This piece joins an anchor's shank to a swivel that turns on a bolt, and it carries 6.13 kN in a straight pull in salt water; 20,000 are needed a year. Measured from its joint face, which meets a 28 mm round face across a 0.3 mm seam, the bolt's 10.44 mm shank runs through to a head of 14.2 mm diameter that fills 5 to 13 mm and bears between 11.24 and 13.8 mm diameter, and a grease hole must open at the head's side at 8 mm, closed by an M4 x 5 screw with an 8 x 1.5 mm head that may not touch the bolt. A cross pin lies at 38.5 mm: 9.5 mm thick, with a 118 degree shoulder 8.2 mm from the axis and an M8 x 1 end beyond it, and on the other side a 90 degree countersunk head that is 11 mm wide at 13 mm from the axis; the shank on it is 14 mm thick and reaches 24 mm towards the joint, and everything must stay within a 34 mm circle.

The fork has to pass 6.13 kN from a thrust face to a cross pin and leave the shank free. I cast it in 316 (CF8M) by the investment process, slot included, and machine only the joint face, bores, seats and threads.

- **Legs:** a 28 mm barrel matches the neighbouring face. A 16 mm slot gives the shank 2 mm of play and leaves legs 6 mm thick, with about 80 MPa beside the pin hole. The slot root at 13 mm clears the shank's end by 1.5 mm.
- **Bearing:** a 14.5 mm counterbore leaves a 5 mm step with a 10.6 mm bore. The thrust face sees 6130 / 50.3 = 122 MPa, against a yield of 205.
- **Pin hole:** 9.6 mm through the far leg, then a 118 degree cone and M8 x 1 in the near leg. The far countersink leaves the head 0.2 mm of play, so tightening cannot pinch the shank.
- **Grease hole:** M4, with a shallow recess that keeps the screw's head within 0.5 mm of the barrel's surface.

The model, in FreeCAD:

```python
"""Anchor fork."""

import math

import FreeCAD as App
import Part
from FreeCAD import Vector

BARREL_D = 28
RIM_R = 0.5
FORK_L = 51.5
ANCHOR_GAP = 16
ROOT_X, ROOT_R = -13, 2
LEG_EDGE_R, TIP_R = 1, 0.6
BEVEL_L, BEVEL_H, BEVEL_R = 4, 1.2, 3  # eases both crowns of the root
ANCHOR_PIN_X, SIDE_SCREW_X = -38.5, -8
COUNTERBORE_D = 14.5
BORE_D, BORE_CHAMFER = 10.6, 0.3
STEP = 5  # the wall that carries the bolt's head
PIN_HOLE_D, PIN_MOUTH_D = 9.6, 10.6  # in the far leg
PIN_RECESS_D, PIN_RECESS_Y = 12, 13.3  # countersink in the far leg
PIN_SEAT_Y, PIN_SEAT_ANGLE = -8.2, 118  # cone in the near leg, which leads the pin in and takes its shoulder
SCREW_RECESS_D, SCREW_SEAT_Y = 8.4, -12.5
SCREW_MOUTH_D = 4.5
ANCHOR_THREAD_D = 8
SCREW_D = 4


def polygon_face(points):
    return Part.Face(Part.makePolygon(points + points[:1]))


def cross_hole(x, profile):
    """A cutter turned about the cross hole's axis at x, from (radius, y) points."""
    face = polygon_face([Vector(x + radius, y, 0) for radius, y in profile])
    return face.revolve(Vector(x, 0, 0), Vector(0, 1, 0), 360)


def anchor_casting():
    r = BARREL_D / 2
    gap = Part.makeBox(
        FORK_L, ANCHOR_GAP, 2 * BARREL_D, Vector(ROOT_X - FORK_L, -ANCHOR_GAP / 2, -BARREL_D)
    )
    gap = gap.makeFillet(ROOT_R, [e for e in gap.Edges if abs(e.CenterOfMass.z) < 0.01])
    bevel = polygon_face([
        Vector(ROOT_X + 2 * BEVEL_L, -r, r + BEVEL_H),
        Vector(ROOT_X - BEVEL_L / 2, -r, r + BEVEL_H),
        Vector(ROOT_X - BEVEL_L / 2, -r, r - 1.5 * BEVEL_H),
    ]).extrude(Vector(0, 2 * r, 0))

    # the barrel's seam lies at the side, clear of the crowns
    body = Part.makeCylinder(r, FORK_L, Vector(-FORK_L, 0, 0), Vector(1, 0, 0))
    body = body.rotated(Vector(0, 0, 0), Vector(1, 0, 0), -90)
    body = body.makeFillet(RIM_R, [e for e in body.Edges if e.CenterOfMass.x > -0.01])
    body = body.cut(gap).cut(bevel).cut(bevel.mirror(Vector(0, 0, 0), Vector(0, 0, 1)))
    body = body.makeFillet(BEVEL_R, [e for e in body.Edges if isinstance(e.Curve, Part.Ellipse)])
    body = body.makeFillet(LEG_EDGE_R, [
        e for e in body.Edges
        if e.CenterOfMass.x <= ROOT_X + 0.01 and abs(e.CenterOfMass.z) > r / 2
    ])
    return body.makeFillet(TIP_R, [e for e in body.Edges if e.CenterOfMass.x < -FORK_L + 0.01])


bolt_bore = polygon_face([
    Vector(-STEP - FORK_L, 0, 0),
    Vector(-STEP - FORK_L, COUNTERBORE_D / 2, 0),
    Vector(-STEP, COUNTERBORE_D / 2, 0),
    Vector(-STEP, BORE_D / 2 + BORE_CHAMFER, 0),
    Vector(-STEP + BORE_CHAMFER, BORE_D / 2, 0),
    Vector(STEP, BORE_D / 2, 0),
    Vector(STEP, 0, 0),
]).revolve(Vector(0, 0, 0), Vector(1, 0, 0), 360)

seat_depth = (PIN_HOLE_D - ANCHOR_THREAD_D) / 2 / math.tan(math.radians(PIN_SEAT_ANGLE / 2))
pin_hole = cross_hole(ANCHOR_PIN_X, [
    (0, -BARREL_D),
    (ANCHOR_THREAD_D / 2, -BARREL_D),
    (ANCHOR_THREAD_D / 2, PIN_SEAT_Y - seat_depth),
    (PIN_HOLE_D / 2, PIN_SEAT_Y),
    (PIN_HOLE_D / 2, 0),
    (PIN_MOUTH_D / 2, 0),
    (PIN_MOUTH_D / 2, ANCHOR_GAP / 2),
    (PIN_HOLE_D / 2, ANCHOR_GAP / 2 + (PIN_MOUTH_D - PIN_HOLE_D) / 2),
    (PIN_HOLE_D / 2, PIN_RECESS_Y - (PIN_RECESS_D - PIN_HOLE_D) / 2),
    (PIN_RECESS_D / 2, PIN_RECESS_Y),
    (PIN_RECESS_D / 2, BARREL_D),
    (0, BARREL_D),
])

screw_hole = cross_hole(SIDE_SCREW_X, [
    (0, 0),
    (SCREW_D / 2, 0),
    (SCREW_D / 2, SCREW_SEAT_Y + (SCREW_MOUTH_D - SCREW_D) / 2),
    (SCREW_MOUTH_D / 2, SCREW_SEAT_Y),
    (SCREW_RECESS_D / 2, SCREW_SEAT_Y),
    (SCREW_RECESS_D / 2, -BARREL_D),
    (0, -BARREL_D),
])

result = anchor_casting().cut(bolt_bore).cut(pin_hole).cut(screw_hole)
Part.show(result)
```
